A motor's flat ribbon lead crosses two moving axes. It is to be gripped at two places, so that neither its plug end nor the encoder feels a pull.

- Ribbon: six cores side by side, each 1.2 mm in diameter, 7.55 mm wide in all. Its loops pull with less than 1 N.
- Both mounting faces are flat and alike: two 1.8 mm holes, 12 mm apart, each with a seat 3.5 mm across and 1 mm deep. M1.6 × 6 screws come from the far side through 3.5 mm of plate.
- The ribbon passes midway between the holes, square to the line that joins them.
- At one place the encoder's end hangs 4.5 mm above the mounting face, and the part has to go in sideways beneath it.
- The insulation must not be cut.
- The shop makes two a year.

Under the encoder there is 4.5 mm, so the clamp is a flat bridge 3 mm thick. The remaining 1.5 mm lets it slide in and drop into its seats.

A groove 7.8 mm wide and 1.0 mm deep squeezes the 1.2 mm cores by 17 % when the feet touch the plate. The feet set the grip, however hard the screws are turned. It should hold about 35 N, an estimate still to be tested, against loops that pull with less than 1 N.

A spigot 3.2 mm across and 0.8 mm high on each foot drops into the seat and places the clamp before the screws go in. It also lengthens the thread: the M1.6 screws engage 3.3 mm, about two diameters.

The piece is milled from aluminium 6061-T6, 17 × 4 mm in plan, and tumbled so that no edge cuts the ribbon.

The model, in CadQuery:

```python
"""Lead clamp. Its feet stand on z = 0, and the ribbon runs between them."""

import cadquery as cq

CORE_D = 1.2
CLAMP_L, CLAMP_W, CLAMP_T, CLAMP_SCREWS = 17, 4, 3, 12
CLAMP_GROOVE_W, CLAMP_GROOVE_DEPTH = 7.8, CORE_D - 0.2
CLAMP_SPIGOT_D = 3.2
CLAMP_SPIGOT_H = 0.8

CLAMP_FEET = [(-CLAMP_SCREWS / 2, 0), (CLAMP_SCREWS / 2, 0)]
CLAMP_HOLES = 1.6

groove = cq.Workplane("XY").rect(CLAMP_GROOVE_W, CLAMP_W).extrude(CLAMP_GROOVE_DEPTH)
spigots = cq.Workplane("XY").pushPoints(CLAMP_FEET).circle(CLAMP_SPIGOT_D / 2).extrude(-CLAMP_SPIGOT_H)

clamp = (
    cq.Workplane("XY")
    .rect(CLAMP_L, CLAMP_W)
    .extrude(CLAMP_T)
    .cut(groove)
    .union(spigots)
    .faces(">Z")
    .workplane(origin=(0, 0, 0))
    .pushPoints(CLAMP_FEET)
    .hole(CLAMP_HOLES)
)

result = clamp
```
